- This sleeve guides a clutch release bearing along a 31 mm steel tube. Clearance wanted: 0.05 to 0.25 mm, with no grip at -40 °C; up to 120 °C.
- Datum: the front face of a 1.5 mm steel carrier plate; plus is rearward.
- Plate: 33.4 mm hole, with a collar of 34.9 mm outside up to +4 mm. The collar has two notches, 4 mm wide and 1.5 mm deep. The sleeve must not turn or slip in it.
- Bearing cover: 38.4 mm hole from -0.6 to 0. The sleeve stops its sideways shift at 1 mm.
- Disc spring: 36.7 mm bore, to be centred. It pushes forward with up to 270 N on a slit steel ring (34.5 mm free bore, 0.8 mm thick), whose rear face lies at -1.7 mm. The ring comes on from the front.
- Turning inner ring: 39 mm bore, from -20.6 to -3.2 mm.
- Fork opening behind the plate: 39 mm.
- 300,000 a year.

PA6-GF30 slides on steel and can be injection-moulded round the plate's collar, so no fastener is needed. Plastic lies on both sides of the collar and fills its notches.

The bore is 31.2 mm on two 4 mm lands, 22.5 mm over both; at 0.2 mm play it cocks 0.5°. Between them lies a grease store 0.15 mm deep. It strips off the core pin with 0.3/31.2 = 1% stretch. Moulding scatter gives 0.11 to 0.28 mm clearance, 0.03 mm over the limit. I accept that, because the cold may take about 0.09 mm.

Outside, 36.4 mm centres the spring and stops the cover after 1 mm. The turning ring then still clears by 0.3 mm. The front starts at 34.2 mm, below the slit ring's bore, and ramps up to open it. The ring drops into a groove 0.9 mm wide with a 34.8 mm floor, which it grips.

The model, in CadQuery:

```python
"""Guide sleeve. The brief's datum, the plate's front face, lies at z = 20.6 (PLATE_Z); +Z is rearward."""

from math import cos, radians, tan
import cadquery as cq

OUTER_REAR = 20
COVER_T = 0.6
PLATE_FLATS, PLATE_T = 45.4, 1.5
COLLAR_BORE, COLLAR_H, NOTCH_W, NOTCH_H = 33.4, 2.5, 4, 1.5
PLATE_Z = OUTER_REAR + COVER_T
FORK_Z = PLATE_Z + PLATE_T
BORE = 31.2  # sliding fit on the 31 mm guide tube
SLEEVE_D, SLEEVE_EDGE_R, LEAD_IN = 36.7, 0.8, 1
SLEEVE_FRONT, SLEEVE_REAR, FRONT_LEAD_IN = 6, 30, 0.5
LAND = 4  # the bore is cylindrical over this length at each end
RIB_Z = 17  # a low rib parts the grease store between the lands
STORE_DEPTH, STORE_RAMP, RIB_H = 0.15, 1, 0.1  # gentle, so that the core pin and the guide tube pass
SLEEVE_TIP_D, SEAT_D, SEAT_LAND = 34.2, 36.4, 2  # a ramp opens the retaining ring; land and seat centre the spring
GROOVE_D, GROOVE_W, GROOVE_LEAD = 34.8, 0.9, 0.2
DRAFT = 0.6
SPRING_D, SPRING_BORE, SPRING_T, SPRING_CONE, PRELOAD = 52, 36.7, 0.8, 6, 0.5
SPRING_RISE = (SPRING_D - SPRING_BORE) / 2 * tan(radians(SPRING_CONE))
SPRING_DEPTH = SPRING_T / cos(radians(SPRING_CONE))
SPRING_Z = OUTER_REAR + PRELOAD - SPRING_RISE - SPRING_DEPTH
RETAINER_T = 0.8
GROOVE_Z = SPRING_Z - RETAINER_T


def plate_room():
    """The middle of the carrier plate, which the sleeve holds."""
    # Drawn collar, half as thick as the sheet
    plate = (
        cq.Workplane("XY", origin=(0, 0, PLATE_Z))
        .circle(PLATE_FLATS / 2)
        .extrude(PLATE_T)
        .faces(">Z")
        .workplane()
        .circle((COLLAR_BORE + PLATE_T) / 2)
        .extrude(COLLAR_H)
        .faces(">Z")
        .workplane()
        .hole(COLLAR_BORE)
    )
    # Two notches key the sleeve
    notches = (
        cq.Workplane("XY", origin=(0, 0, FORK_Z + COLLAR_H))
        .rect(SLEEVE_D, NOTCH_W)
        .extrude(-NOTCH_H)
    )
    return plate.cut(notches)


def sleeve_body():
    """The sleeve with the plate's room filled in."""
    r, store, seat, outside = BORE / 2, BORE / 2 + STORE_DEPTH, SEAT_D / 2, SLEEVE_D / 2
    bore_front, bore_rear, groove_rear = SLEEVE_FRONT + FRONT_LEAD_IN, SLEEVE_REAR - LEAD_IN, GROOVE_Z + GROOVE_W
    section = [
        (r + FRONT_LEAD_IN, SLEEVE_FRONT), (SLEEVE_TIP_D / 2, SLEEVE_FRONT), (seat, GROOVE_Z - SEAT_LAND),  # ramp
        (seat, GROOVE_Z), (GROOVE_D / 2, GROOVE_Z), (GROOVE_D / 2, groove_rear),  # the retaining ring's groove
        (seat - GROOVE_LEAD, groove_rear), (seat, groove_rear + GROOVE_LEAD), (seat, PLATE_Z),  # the spring's seat
        (outside, FORK_Z), (outside - (SLEEVE_REAR - FORK_Z) * tan(radians(DRAFT)), SLEEVE_REAR),
        (r + LEAD_IN, SLEEVE_REAR), (r, bore_rear), (r, bore_rear - LAND),  # rear land
        (store, RIB_Z + STORE_RAMP), (store - RIB_H, RIB_Z), (store, bore_front + LAND + STORE_RAMP),  # grease store
        (r, bore_front + LAND), (r, bore_front),  # front land
    ]
    return (
        cq.Workplane("XZ")
        .polyline(section)
        .close()
        .revolve(360, (0, 0), (0, 1))
        .faces(">Z")
        .edges(cq.selectors.RadiusNthSelector(-1))
        .fillet(SLEEVE_EDGE_R)
    )


result = sleeve_body().cut(plate_room())
```
